Behind the motor of a robot joint, one piece must close the motor case, carry the hollow shaft's rear bearing and leave a chamber for the brake. Measure from the case's rear face, whose bore is 85.05 mm and which has four M3 threads on a 90.4 mm circle at 35, 145, 215 and 325°. The windings end 3.5 mm inside the case. The bearing, 25 × 37 × 7 mm, has its rear face 5 mm behind the datum. A 64 mm brake star turns between 7.5 and 10.5 mm behind it. The brake plate seats at 12.5 mm with a spigot of 81.96 × 1 mm, and passes on 1.8 N m. A 5.2 mm tube with the phase leads crosses at 36.5 mm radius and 180°. The assembled drive slides through a 96 mm bore. We need 300 a year.

Three diameters must share one axis here: case spigot, bearing seat and brake chamber. Turning gives that, and 6061 matches the aluminium round it. The holes follow in a drill jig, which 300 a year repays.

The outside is 95.6 mm, to pass the 96 mm bore. A spigot of 85 × 2.5 mm centres the flange in the case and stops 1 mm short of the windings. The bearing seat is 36.99 mm, a light press, and ends at a shoulder with a 34 mm opening, so this bearing can locate the shaft.

Behind the web lies a chamber of 82 mm by 6 mm, which leaves 1 mm in front of the star and takes the brake plate's spigot. Its 6.8 mm wall has room for four 3.2 mm screw holes. The lead tube sits in a 5.3 mm hole through the 9 mm web, about 2 mm outside the star.

CAD program (CadQuery, mm):

```python
"""Large bearing flange. The motor case's rear face lies at z = -15.5, and what is behind it lies further toward -z."""

import math
import cadquery as cq

BEARINGS = {"6805": (25, 37, 7)}  # bore, outside, width
LEAD_IN = 0.5  # chamfer of bores and spigots
SEAT = 0.01
BOND = 0.1  # play of a bonded seat
LEAD_WALL = 0.25  # of the tube round a motor's phase leads

gear_len, spline_face = 34, 62.5  # size 25 gear
stator_d, stack, winding, lead_r, lead_d = 85, 23, 5.5, 36.5, 4.6  # motor
case_d, case_flange, case_pcd, case_screw = 95.6, 5, 90.4, 3  # motor case
chamber_d = 82

# The inner faces follow from the gear backward.
journal, bearing_d, bearing_w = BEARINGS["6805"]
brim = spline_face - gear_len
seat = brim - case_flange
stack_front = seat - 1.5 - winding
stack_rear = stack_front - stack
shield = stack_rear - winding - 1
case_end = shield - 2.5
rear_bearing = shield - 0.5 - bearing_w
chamber = rear_bearing - 1.5
plate_front = chamber - 6
lead_tube = round(lead_d + BOND + 2 * LEAD_WALL, 1)

LEAD_AT = 180
CASE_SCREWS_AT = (35, 145, 215, 325)


def polar(radius, angle):
    return (radius * math.cos(math.radians(angle)), radius * math.sin(math.radians(angle)))


chamber_r, case_r, stator_r = chamber_d / 2, case_d / 2, stator_d / 2
bearing_r = (bearing_d - SEAT) / 2
shoulder_r = (bearing_d - 3) / 2

flange = (
    cq.Workplane("XZ")
    .polyline([
        (chamber_r, plate_front + LEAD_IN),
        (chamber_r + LEAD_IN, plate_front),
        (case_r, plate_front),
        (case_r, case_end),
        (stator_r, case_end),
        (stator_r, shield - LEAD_IN),
        (stator_r - LEAD_IN, shield),
        (bearing_r + 0.3, shield),
        (bearing_r, shield - 0.3),
        (bearing_r, rear_bearing),
        (shoulder_r, rear_bearing),
        (shoulder_r, chamber),
        (chamber_r, chamber),
    ])
    .close()
    .revolve(360, (0, 0, 0), (0, 1, 0))
)

case_screws = (
    cq.Workplane("XY", origin=(0, 0, plate_front))
    .pushPoints([polar(case_pcd / 2, angle) for angle in CASE_SCREWS_AT])
    .circle((case_screw + 0.2) / 2)
    .extrude(case_end - plate_front)
)
leads = (
    cq.Workplane("XY", origin=(0, 0, chamber))
    .pushPoints([polar(lead_r, LEAD_AT)])
    .circle((lead_tube + BOND) / 2)
    .extrude(shield - chamber)
)

result = flange.cut(case_screws).cut(leads)
```
